Design the part that joins a drive motor, a wheel's bearing housing and two vertical ball bushes into one sprung unit. The datum is the wheel axis at the gearhead's face. The gearhead is 80 square, centred 15 mm above the axis, with four M5 on a 94 circle. Its 34 mm pilot, 2 long, and 10 mm shaft lie on the axis, and the shaft comes in from below. The housing bolts on opposite, with a 34.4 mm spigot 1.5 long, to four M5 studs on a 52 circle, which are pressed into our part and lie flush under the gearhead. The bushes, 19 mm with 40 × 25 flanges, stand 90 mm outboard and 72 mm before and behind the axis. Their flanges seat 35 mm above it, each with two M4 screws 14.5 mm either side, in line with the axis. Between them turns a 106 mm tyre, 81 to 109 mm outboard. Each bush takes 60 N from its spring. The floor is 53 mm below the axis, the chassis 72 mm above at full travel. We need 240 a year.

Motor and housing want a flat upright face, and the bushes a level one on each side of the tyre. One sheet of S355, laser-cut and bent, gives both without a weld.

Two prongs, 36 mm wide, reach out 114 mm and leave the space between them to the wheel. The spring's 60 N acts about 86 mm from the upright, so 5.2 N m on a section of 36 × 4 gives 54 MPa from the spring alone, far below yield.

The 4 mm sheet also has room for the pilot and the spigot, 3.5 mm together, in one 34.6 mm hole. A slot 12 mm wide runs from this hole to the lower edge and lets the shaft in. The inside bend radius is 8 mm, two thicknesses. Each bush's flange lies on its prong, so an error in the bend tilts the bush: half a degree makes 0.5 mm over its length of 55 mm. Reaming the hole would not cure that. After bending, both seats are therefore milled square to the upright face, which takes off up to about 0.4 mm, and the holes, laser-cut small, are bored to 19 mm in the same setting.

The model, in build123d:

```python
"""Wheel plate. Carries motor and housing; its two prongs reach out to the ball bushes.

Drawn in place on the left of a robot: the origin is on the floor in the robot's middle, x runs outboard and z up.
The wheel axis at the gearhead's face, the brief's datum, is at x = 150, y = 0, z = 53.
"""

import math
from build123d import *

SIDES = (1, -1)  # the robot's left and right; it faces -y
CLEAR = {3: 3.4, 4: 4.5, 5: 5.5, 6: 6.6, 8: 9, 10: 11}


def corners(x, y, centre=(0, 0)):
    return [(centre[0] + sx * x, centre[1] + sy * y) for sy in SIDES for sx in SIDES]


WHEEL_D = 106
AXLE_Z = WHEEL_D / 2
GEARHEAD_PCD = 94
SHAFT_DROP = 15
PILOT_D = 34
PLATE_X, PLATE_T, PLATE_Z, PLATE_HALF = 150, 4, (20, 112), 45
FORK_Z, FORK_W, FORK_L, WING_H = 88, 36, 114, 44  # the wheel plate's two prongs, before and behind the wheel
PLATE_BEND = 2 * PLATE_T
PILOT_HOLE, SHAFT_SLOT = PILOT_D + 0.6, 12  # the coupling between its shaft and the wheel's axle lines the motor up before its bolts are tightened; the slot lets it out downward
GEARHEAD_BOLTS = corners(GEARHEAD_PCD / 8**0.5, GEARHEAD_PCD / 8**0.5, (0, AXLE_Z + SHAFT_DROP))
HOUSING_PCD = 52
HOUSING_BOLTS = corners(HOUSING_PCD / 8**0.5, HOUSING_PCD / 8**0.5)
GUIDES = [(240, 72), (240, -72)]
BUSH_D = 19
BUSH_SCREW = 14.5
BUSH_SCREWS = [(x + s * BUSH_SCREW, y) for x, y in GUIDES for s in SIDES]


def upright(y):
    """A sketch plane across y whose own x and y are the robot's x and z; its normal points ahead."""
    return Plane.XZ.offset(-y)


def angle_section(corner, a, b, t, r=None):
    """An angle of sheet from its outer corner: legs a and b, with their signs, bent at the radius r or one thickness."""
    u, v, r = math.copysign(t, a), math.copysign(t, b), r or t
    with BuildSketch() as section:
        with Locations(corner):
            Polygon(*[(0, 0), (a, 0), (a, v), (u, v), (u, b), (0, b)][:: 1 if a * b > 0 else -1], align=None)
        fillet(section.vertices().sort_by_distance((corner[0] + u, corner[1] + v))[0], r)
        fillet(section.vertices().sort_by_distance(corner)[0], r + t)
    return section.sketch


def housing_bolts():
    return [(y, AXLE_Z + z) for y, z in HOUSING_BOLTS]


foot, top = PLATE_Z
half = GUIDES[0][1] + FORK_W / 2
with BuildPart() as plate:
    for _, y in GUIDES:
        extrude(upright(y) * angle_section((PLATE_X, FORK_Z), FORK_L, -WING_H, PLATE_T, PLATE_BEND), FORK_W / 2, both=True)
    with BuildSketch(Plane.YZ.offset(PLATE_X)):
        with Locations((0, foot)):
            RectangleRounded(2 * PLATE_HALF, top - foot, 6, align=(Align.CENTER, Align.MIN))
        with Locations((0, FORK_Z - WING_H)):
            Rectangle(2 * half, WING_H - PLATE_BEND - 2 * PLATE_T, align=(Align.CENTER, Align.MIN))
    extrude(amount=PLATE_T)
    with BuildSketch(Plane.YZ.offset(PLATE_X)):
        with Locations((0, AXLE_Z)):
            Circle(PILOT_HOLE / 2)
            Rectangle(SHAFT_SLOT, AXLE_Z, align=(Align.CENTER, Align.MAX))
        with Locations(GEARHEAD_BOLTS):
            Circle(CLEAR[5] / 2)
        with Locations(housing_bolts()):
            Circle(2.5)
    extrude(amount=PLATE_T, mode=Mode.SUBTRACT)
    with BuildSketch(Plane.XY.offset(FORK_Z)):
        with Locations(GUIDES):
            Circle(BUSH_D / 2)
        with Locations(BUSH_SCREWS):
            Circle(2)
    extrude(amount=-PLATE_T, mode=Mode.SUBTRACT)

result = plate.part
```
